- Gives the gasket of a boat's bay doors a flat, even land on the trimmed edge of the deck. This piece serves the fore half of one side.
- Datum: centreline and mid-length.
- The gasket is 16 mm wide and centred on the rim line, which runs level through these points (off centre, forward): 0, 2,165; 135, 2,069; 241, 1,883; 367, 1,555; 482, 1,050; 545, 383; 550, 0 mm.
- Below: the cut edge of a 13 mm ASA deck, lying outside that line. Toward the bow the deck flattens and the cut gets wider.
- Load: door weight through the gasket.
- Sun, frost, salt water.
- 20 a year, half of them for the other side.

The cut edge of a formed shell is uneven and lies to one side of the gasket, so the strip has to bridge it. It reaches 16 mm inside the rim line and at least 11 mm outside: 27 mm of land for a 16 mm gasket. Toward the bow the outer edge moves further out, so that the strip still rests on enough of the wider cut.

ASA is the natural choice. It bonds to the deck and grows with it, where a metal strip over 2 m long would pull at the glue.

Flat 3 mm sheet is laser cut, which follows the curve without tooling. The strip has no holes and both faces are alike, so the same piece turned over fits the other side. Each end stops 0.2 mm short for a glue line.

The model, in FreeCAD:

```python
"""Fore rim strip."""

import math
import FreeCAD as App
import Part
from FreeCAD import Vector

SHEER = 1095
RIM = 1300
DECK_WALL = 13
BOND = 0.2
DECK = ((SHEER, 1152, 1195, RIM), (
    ((0, -3034), (0, -3008), (0, -2861), (0, -2168)),
    ((106, -2900), (104, -2878), (88, -2661), (50, -2158)),
    ((256, -2670), (252, -2653), (201, -2405), (130, -2087)),
    ((446, -2282), (438, -2269), (317, -2053), (237, -1907)),
    ((622, -1883), (611, -1871), (436, -1668), (368, -1585)),
    ((740, -1234), (729, -1227), (548, -1116), (492, -1082)),
    ((783, -378), (771, -378), (598, -389), (558, -390)),
    ((798, 407), (784, 403), (599, 358), (546, 346)),
    ((801, 1214), (788, 1205), (600, 1076), (548, 1034)),
    ((789, 1962), (777, 1945), (599, 1699), (517, 1587)),
    ((768, 2627), (756, 2597), (586, 2166), (470, 1857)),
    ((716, 2981), (703, 2945), (545, 2492), (358, 1958)),
    ((384, 2989), (379, 2960), (327, 2663), (208, 2021)),
    ((0, 2996), (0, 2967), (0, 2804), (0, 2050))))
RIM_STRIP_T, RIM_STRIP_IN, RIM_STRIP_OUT = 3, 16, 11
RIM_SEAT = 0.6  # where the trimmed rim is wider, at its ends, the strip lies on so much of it


def spread(first, last, count):
    return [first + (last - first) * k / (count - 1) for k in range(count)]


def blend(rows, u):
    """The point at u on the closed uniform cubic B-spline with these control rows."""
    k, t = math.floor(u), u % 1
    weights = ((1 - t) ** 3, 3 * t ** 3 - 6 * t * t + 4, -3 * t ** 3 + 3 * t * t + 3 * t + 1, t ** 3)
    return [sum(w * rows[(k - 1 + i) % len(rows)][c] for i, w in enumerate(weights)) / 6 for c in range(len(rows[0]))]


def both_sides(half):
    """A port half from centreline to centreline, continued round the starboard side."""
    return [*half, *((-x, y) for x, y in half[-2:0:-1])]


def rim_normal(shell, u):
    """The outward normal of the moulding line at the rim; u runs round the boat (0 bow, 13 stern)."""
    below, rim = (both_sides([row[k] for row in shell[1]]) for k in (2, 3))
    (x0, y0), (x, y), (x1, y1) = blend(below, u), blend(rim, u), blend(rim, u + 1e-5)
    along = Vector(x1 - x, y1 - y, 0)
    up = Vector(x - x0, y - y0, shell[0][3] - shell[0][2])
    return along.cross(up).normalize()


def closed_curve(points):
    curve = Part.BSplineCurve()
    curve.interpolate(Points=[Vector(x, y, 0) for x, y in points], PeriodicFlag=True,
                      Parameters=[float(k) for k in range(len(points) + 1)])
    return Part.Wire([curve.toShape()])


ROUND_BOAT = spread(13, 39, 131)[:-1]


def offset_point(half, u, off):
    """A point off outside the closed plan curve with that half of control points."""
    (x, y), (x1, y1) = blend(both_sides(half), u), blend(both_sides(half), u + 1e-5)
    run = math.hypot(x1 - x, y1 - y)
    return x + off * (y1 - y) / run, y - off * (x1 - x) / run


RIM_LINE = [row[3] for row in DECK[1]]


def prism(points, height):
    return Part.Face(closed_curve(points)).extrude(Vector(0, 0, height))


front = -3000
back = 0

outside = []
for u in ROUND_BOAT:
    n = rim_normal(DECK, u)
    outside.append(offset_point(RIM_LINE, u, max(RIM_STRIP_OUT, RIM_SEAT * DECK_WALL / math.hypot(n.x, n.y))))
inside = [offset_point(RIM_LINE, u, -RIM_STRIP_IN) for u in ROUND_BOAT]

strip = prism(outside, RIM_STRIP_T).cut(prism(inside, RIM_STRIP_T))
quarter = Part.makeBox(1000 - BOND, back - front - 2 * BOND, 6, Vector(BOND, front + BOND, -1))

result = strip.common(quarter)
Part.show(result)
```
